Needed: the beam that joins the two front casters of a 600 kg transport robot and lets them follow the floor. It rocks 2.5° each way about a lengthwise pin. 300 a year.

All sizes are from the pin's axis, at the beam's middle:
- A steel boss, 36 mm in diameter and 40 mm long, is welded into the beam. Cheeks stand 22 mm before and behind the middle, out to 94 mm on each side.
- Each caster hangs under a steel pad, 104 mm across the robot, centred 240 mm out. The pad's top lies 12 mm below the axis.
- Polyurethane buffers, 20 mm in diameter, stand 135 mm out, with their tops 56 mm below the axis. They must end the swing.
- Chassis ribs, 94 to 100 mm out, reach up to 38 mm below the axis. Units above begin 33 mm over it.

Hitting a sill at full speed gives each caster an estimated 5.5 kN upward and 1.8 kN backward.

The sill sets the size. Beside the boss, 222 mm from a caster's axis, a plate 20 mm thick and 54 mm deep sees 5.5 kN × 222 / 9,720 mm³ = 126 MPa from the upward force. The backward force adds 1.8 kN × 222 / 3,600 mm³ = 111 MPa. Together that is 237 MPa, below S355's yield with room for some twist. The thickness also leaves 12 mm to each cheek.

A flat plate can be laser-cut with everything in its outline. The depth of 27 mm above and below the axis clears the ribs and the units when the beam tilts. Toward the ends it tapers and lies on the pads, stopping 8 mm short of their outer edges, where a weld fits.

Two feet reach down to the buffers. They stand about 6 mm above them when the beam is level, which is used up at 2.5°. The inner corners at the feet have 20 mm radii, as the bending passes there. The bore for the boss is 36.3 mm.

The part in FreeCAD (millimetres):

```python
"""Caster beam, drawn flat: x across the robot, y up from the ground, z through the thickness.

The pin's axis is at x = 0, y = 112.
"""

import math
import FreeCAD as App
import Part
from FreeCAD import Vector

FLOOR_Z = 30
PLATE_T = 6
LINK_T = 10
FLOOR_TOP = FLOOR_Z + PLATE_T
CASTER_X = 240
CASTER_H = 90
CASTER_PLATE = (104, 84)
PAD_TOP = CASTER_H + LINK_T
BOSS_D = 36
BEAM_Z = 112
TILT = 2.5
BEAM_T = 20
BEAM_NECK_R = 20
BUFFER_D, BUFFER_H = 20, 20
BEAM_BUFFER_X = 135


def foot_z(pivot_z, reach, swing):
    """Height of a foot that meets its buffer, reach from the pivot, after that swing."""
    drop, a = pivot_z - FLOOR_TOP - BUFFER_H, math.radians(swing)
    return pivot_z - drop * math.cos(a) + (reach + BUFFER_D / 2) * math.sin(a)


def rounded_outline(corners):
    """A polygon of (u, v) or (u, v, radius) corners, as a face."""
    points = [Vector(c[0], c[1], 0) for c in corners]
    ends, arcs = [], []
    for i, (u, v, *radius) in enumerate(corners):
        p = points[i]
        if not radius:
            ends.append((p, p))
            arcs.append(None)
            continue
        r = radius[0]
        back = (points[i - 1] - p).normalize()
        ahead = (points[(i + 1) % len(points)] - p).normalize()
        half = back.getAngle(ahead) / 2
        setback = r / math.tan(half)
        start, end = p + back * setback, p + ahead * setback
        middle = p + (back + ahead).normalize() * (r / math.sin(half) - r)
        ends.append((start, end))
        arcs.append(Part.Arc(start, middle, end).toShape())

    edges = []
    for i, arc in enumerate(arcs):
        if arc:
            edges.append(arc)
        edges.append(Part.LineSegment(ends[i][1], ends[(i + 1) % len(ends)][0]).toShape())
    return Part.Face(Part.Wire(edges))


def both_sides(corners):
    """The right half of an outline, completed about u = 0."""
    return corners + [(-c[0], *c[1:]) for c in corners[::-1] if c[0]]


foot, tip = foot_z(BEAM_Z, BEAM_BUFFER_X, TILT), CASTER_X + CASTER_PLATE[0] / 2 - 8
outline = rounded_outline(both_sides([
    (BEAM_BUFFER_X - 16, BEAM_Z - 27, BEAM_NECK_R), (BEAM_BUFFER_X - 12, foot, 3), (BEAM_BUFFER_X + 18, foot, 3), (BEAM_BUFFER_X + 24, PAD_TOP, BEAM_NECK_R),
    (tip, PAD_TOP), (tip, PAD_TOP + 24, 6), (30, BEAM_Z + 27, 60)]))
beam = outline.extrude(Vector(0, 0, BEAM_T))
beam = beam.cut(Part.makeCylinder((BOSS_D + 0.3) / 2, BEAM_T + 2, Vector(0, BEAM_Z, -1)))

result = beam
Part.show(result)
```
